- One part closes both ends of a toaster's heating chamber: 240,000 a year.
- Datum: toaster centre at table level. Inner face x -76; floor plate top z 24.8; cover from z 179, from z 173 at y ±58.
- Floor: 2.9 screws (-86, ±36), M4 stud (-86, 22), 3 mm rivet (-83, -8).
- Lift: 5 mm rod (-89, -22); 12 mm damper (-89, 7), its rod rising to z 178; spring hook (-89, -8), pulling 12.5 N down at z 177.
- Heater cards, 0.8 thick, y 0 and ±49: ears 12 high at z 62, 138.5, 164. Live ends need 3 mm air; cards outgrow the wall by 0.5.
- From each slot's middle, y ±25: shelf 0.8 x 10.4, underside travelling z 44 to 113, with 30° V teeth 17 long; guard pivots ±20, z 36; guard tops z 168, swinging ±18 to ±7.4; spring legs z 152, rivet z 32.
- Reflector tabs 7 x 0.5: y ±53.3, z 38, 154.

The wall works beside glowing ribbons, so it is bare stainless 430, 0.8 mm, with every opening pierced in a progressive die. One part turned round serves both ends, which saves a die; some holes stay empty at each end.

A foot flange takes the screws, stud and rivet. A head flange holds the rod's upper end and the spring's hook, which goes round the bridge between two holes.

The shelf slots are 79.4 mm long. With a shelf 10.4 mm high that leaves 69 mm of travel, and the slot's ends are the stops. V-shaped openings let the shelf's teeth through at assembly.

The lowest card slits carry the cards. The upper ones are 0.5 mm taller, so hot cards can grow. Round holes of 7.6 mm keep air about the live ends. The guards' upper slots, 12.2 x 4.6 mm, limit their swing and leave headroom; equal slots below pass the spring legs.

The model, in FreeCAD:

```python
"""End wall."""

from math import cos, radians, sin, tan
import FreeCAD as App
import Part
from FreeCAD import Vector

PLAY = 0.3
CLEAR_D = 3.2
SLOT_Y = 25
SLOT_W = 30
SHEET_T = 0.8
FLOOR_Z = 24
FLOOR_X = 97
CHAMBER_X = 76
CHAMBER_Y = 58
CHAMBER_TOP = 178
CHAMBER_SCREWS, STUD_AT = [(x, y) for x in (-86, 86) for y in (-36, 36)], (-86, 22)
FUSE_AT = (83, 8)
RIVET_D = 3
REFLECTOR_Y = 53.25
TAB_Z = (38, 154)
TAB_W = 7
CARD_Y = 49
MICA_T = 0.8
EAR_H = 12
RIBBON_Z = (62, 164)
RUNS = 9
RUN_PITCH = (RIBBON_Z[1] - RIBBON_Z[0]) / (RUNS - 1)
RUN_Z = [RIBBON_Z[0] + k * RUN_PITCH for k in range(RUNS)]
TAP_Z = RUN_Z[-3]  # two of the 36 runs from neutral: 12.9 V
CARD_GROW, GUARD_GROW = 0.5, 0.8  # headroom in the end walls for cards and guards, which grow more in the heat than the walls
WIRE_D = 1.6
WELD = 0.02
RAIL_T = 1.5
TENON_W = 2.6
TENON_HOLE = 3.2
GUARD_Z = 36
GUARD_H = 132
GUARD_SWING = (-0.3, 4.3)
CRANK_Z = (27, 46)
CRANK_WAY = 8
GUARD_CRANK, GUARD_WIRE_Y = (CRANK_Z[1] - CRANK_Z[0]) * tan(radians(CRANK_WAY)), (RAIL_T + WIRE_D) / 2 - WELD
GUARD_Y = (SLOT_W + WIRE_D) / 2 + GUARD_CRANK + GUARD_WIRE_Y  # open, the guards are as wide as the slot
HAIRPIN_D = 1
HAIRPIN_EYE_Z = 32
HAIRPIN_JOG_Z = 152
UP = 48
DOWN = 21
ROD_AT = (-89, -22)
ROD_D = 5
RETURN_AT, HOOK_PITCH, HOOK_HOLE = (ROD_AT[0], -8), 6.6, 3.5  # each hook of the return spring goes round the bridge between two holes
DAMPER_AT = (ROD_AT[0], 7)
DAMPER_D = 12
HEAD_Y = (-28, 14)
SHELF_Z = 77
SHELF_H = 12
SHELF_T = 0.8
TOOTH_RISE = 30
TOOTH_L = (SLOT_W - SHELF_T * sin(radians(TOOTH_RISE))) / 2 / cos(radians(TOOTH_RISE))


def flange(z, way, start, end):
    """Bent sheet from the wall's foot or head; the inside radius is one thickness."""
    t = SHEET_T
    outer, inner = z - way * t / 2, z + way * t / 2
    bend_x, bend_z = -CHAMBER_X - 2 * t, inner + way * t

    def at(x, z):
        return Vector(x, start, z)

    def bend(radius):
        d = radius * sin(radians(45))
        return at(bend_x + d, bend_z - way * d)

    edges = [
        Part.LineSegment(at(-FLOOR_X, outer), at(bend_x, outer)),
        Part.Arc(at(bend_x, outer), bend(2 * t), at(-CHAMBER_X, bend_z)),
        Part.LineSegment(at(-CHAMBER_X, bend_z), at(-CHAMBER_X, z + 9 * way)),
        Part.LineSegment(at(-CHAMBER_X, z + 9 * way), at(-CHAMBER_X - t, z + 9 * way)),
        Part.LineSegment(at(-CHAMBER_X - t, z + 9 * way), at(-CHAMBER_X - t, bend_z)),
        Part.Arc(at(-CHAMBER_X - t, bend_z), bend(t), at(bend_x, inner)),
        Part.LineSegment(at(bend_x, inner), at(-FLOOR_X, inner)),
        Part.LineSegment(at(-FLOOR_X, inner), at(-FLOOR_X, outer)),
    ]
    profile = Part.Face(Part.Wire([e.toShape() for e in edges]))
    return profile.extrude(Vector(0, end - start, 0))


def round_holes(points, radius):
    return [
        Part.makeCylinder(radius, SHEET_T, Vector(-CHAMBER_X, y, z), Vector(-1, 0, 0))
        for y, z in points
    ]


def square_holes(points, width, height):
    return [
        Part.makeBox(SHEET_T, width, height, Vector(-CHAMBER_X - SHEET_T, y - width / 2, z - height / 2))
        for y, z in points
    ]


def rounded_holes(points, width, height, radius):
    return [
        box.makeFillet(radius, [e for e in box.Edges if abs(e.tangentAt(e.FirstParameter).x) > 0.9])
        for box in square_holes(points, width, height)
    ]


def tooth_hole(length, width):
    """Rising slot with its lower end's centre in the middle of the shelf."""
    r = width / 2

    def at(y, z):
        return Vector(-CHAMBER_X, y, SHELF_Z + z)

    edges = [
        Part.LineSegment(at(0, -r), at(length, -r)),
        Part.Arc(at(length, -r), at(length + r, 0), at(length, r)),
        Part.LineSegment(at(length, r), at(0, r)),
        Part.Arc(at(0, r), at(-r, 0), at(0, -r)),
    ]
    hole = Part.Face(Part.Wire([e.toShape() for e in edges])).extrude(Vector(-SHEET_T, 0, 0))
    return hole.rotated(Vector(0, 0, SHELF_Z), Vector(1, 0, 0), TOOTH_RISE)


def slot_holes():
    """What is pierced in an end wall for one bread slot, drawn in y and z about its middle."""
    low, high = SHELF_Z - SHELF_H - DOWN, SHELF_Z - 2 * SHELF_T + UP
    wide, shut = (
        (GUARD_CRANK + s * RAIL_T / 2) * cos(radians(a)) + (GUARD_H + TENON_W / 2) * sin(radians(a))
        for a, s in zip(GUARD_SWING, (-1, 1))
    )
    # the shelf's teeth go in here
    teeth = tooth_hole(TOOTH_L, 2.4)
    tenon = round_holes([(-GUARD_Y, GUARD_Z)], TENON_HOLE / 2)
    # the upper one's ends stop the guard; its spring passes through the lower
    guard_y = (wide + shut) / 2 - GUARD_Y
    guard = rounded_holes(
        [(guard_y, GUARD_Z + GUARD_H - PLAY + GUARD_GROW / 2), (guard_y - HAIRPIN_D, HAIRPIN_JOG_Z)],
        shut - wide,
        TENON_W + 4 * PLAY + GUARD_GROW,
        0.25,
    )
    side = teeth.fuse(tenon + guard)
    carriage = rounded_holes([(0, (low + high) / 2)], 2.2, high - low, 0.4)  # its ends stop the carriage
    eye = round_holes([(0, HAIRPIN_EYE_Z)], RIVET_D / 2 + 0.05)
    return side.fuse([side.mirror(Vector(0, 0, 0), Vector(0, 1, 0))] + carriage + eye)


low, high = FLOOR_Z + 1.5 * SHEET_T, CHAMBER_TOP - SHEET_T / 2
web = (low + 1.5 * SHEET_T, high - 1.5 * SHEET_T)
outline = [
    (-CHAMBER_Y, web[0]),
    (CHAMBER_Y, web[0]),
    (CHAMBER_Y, web[1] - 10),
    (CHAMBER_Y - 10, web[1]),
    (-CHAMBER_Y + 10, web[1]),
    (-CHAMBER_Y, web[1] - 10),
    (-CHAMBER_Y, web[0]),
]
wall = Part.Face(Part.makePolygon([Vector(-CHAMBER_X, y, z) for y, z in outline])).extrude(Vector(-SHEET_T, 0, 0))
for z, way, (start, end) in ((low, 1, (-44, 44)), (high, -1, HEAD_Y)):
    wall = wall.fuse(flange(z, way, start, end))
wall = wall.removeSplitter()

slot = slot_holes()
for y in (-SLOT_Y, SLOT_Y):
    wall = wall.cut(slot.translated(Vector(0, y, 0)))

for z, grow in ((RIBBON_Z[0], 0), (TAP_Z, CARD_GROW), (RIBBON_Z[1], CARD_GROW)):  # a card stands on its lowest ear
    cards = (-CARD_Y, 0, CARD_Y)
    # 3 mm of air round the terminal
    wall = wall.cut(round_holes([(y, z) for y in cards], 3.8))
    wall = wall.cut(square_holes([(y, z + grow / 2) for y in cards], MICA_T + 0.4, EAR_H + 0.2 + grow))

wall = wall.cut(
    square_holes([(s * (REFLECTOR_Y + 0.2), z) for s in (-1, 1) for z in TAB_Z], 1.1, TAB_W + 0.3)
)

foot_holes = (
    (CHAMBER_SCREWS, CLEAR_D / 2 + 0.2),
    ([STUD_AT], 2.25),
    ([ROD_AT], ROD_D / 2 + 0.1),
    ([DAMPER_AT], DAMPER_D / 2 + 0.2),
    ([FUSE_AT, (-FUSE_AT[0], -FUSE_AT[1])], RIVET_D / 2 + 0.05),
)
for points, radius in foot_holes:
    wall = wall.cut([Part.makeCylinder(radius, 2 * SHEET_T, Vector(x, y, FLOOR_Z)) for x, y in points])

hooks = [(RETURN_AT[0], RETURN_AT[1] + s * HOOK_PITCH / 2) for s in (-1, 1)]
for points, radius in ((hooks, HOOK_HOLE / 2), ([ROD_AT, DAMPER_AT], ROD_D / 2 + 0.1)):
    wall = wall.cut([Part.makeCylinder(radius, SHEET_T, Vector(x, y, CHAMBER_TOP - SHEET_T)) for x, y in points])

result = wall.removeSplitter()
Part.show(result)
```
